- Purpose: stiffens the joint between an operator console's upright post and its foot plate, on the operator's side.
- Datum: the post's front face (y = 0, operator toward −y) and the foot plate's top (z = 0).
- Post: steel hollow section, 120 mm wide and 100 mm deep, 4 mm wall, with 8 mm outer corner radii.
- Foot plate: steel, 10 mm thick, reaching to y = −75 mm. Two screw heads, Ø18, lie in it at x = ±30, y = −48 mm.
- One part stands at x = +48 mm and one at x = −48 mm.
- The post is already welded to the foot all round when this part goes on.
- Load: someone pushes the screen with 300 N, at its top edge, 1.05 m up, which gives 315 Nm at the foot.
- Two per console, so 120 a year.

Without gussets, only the post's own depth of 100 mm holds the push. The foot plate sees 315 / 0.1 = 3.2 kN along the front weld. A gusset that reaches 60 mm forward moves that line out to 160 mm, and the force falls to 2.0 kN, shared by two.

I make it a triangle of 6 mm S235, laser-cut, 60 mm along the foot and 130 mm up the post. The 60 mm stops 15 mm short of the foot plate's edge, so there is room for the weld round its toe. At 6 mm thick it covers x = 45 to 51 mm. That clears the screw heads by 6 mm and still lands on the flat of the post, which ends at 52.

The inner corner is cut off by 6 mm, so that the gusset passes over the weld between post and foot. Both tips are blunted to 6 mm, because a sharp point would melt away in welding.

The part in build123d (millimetres):

```python
"""Post gusset."""

from build123d import *

POST_GUSSET = (60, 130, 6)
UP = (0, 0, 1)
RIGHT = (1, 0, 0)


def outline(points, plane=Plane.XY):
    """A closed outline; a third number rounds its corner."""
    with BuildSketch(plane) as sketch:
        Polygon(*[p[:2] for p in points], align=None)
        for x, y, r in (p for p in points if len(p) > 2):
            fillet(sketch.vertices().sort_by_distance((x, y, 0))[0], r)
    return sketch.sketch


def slab(points, level, thickness, way=UP, mode=Mode.ADD):
    """An outline that starts at that level and is extruded along way; the points give the two other coordinates."""
    plane = {0: Plane.YZ.offset(level), 1: Plane.XZ.offset(-level), 2: Plane.XY.offset(level)}[[abs(v) for v in way].index(1)]
    extrude(outline(points, plane), amount=thickness, dir=way, mode=mode)


reach, height, t = POST_GUSSET
with BuildPart() as gusset:
    slab([(0, 6), (-6, 0), (-reach, 0), (-reach, 6), (-6, height), (0, height)], -t / 2, t, RIGHT)

result = gusset.part
```
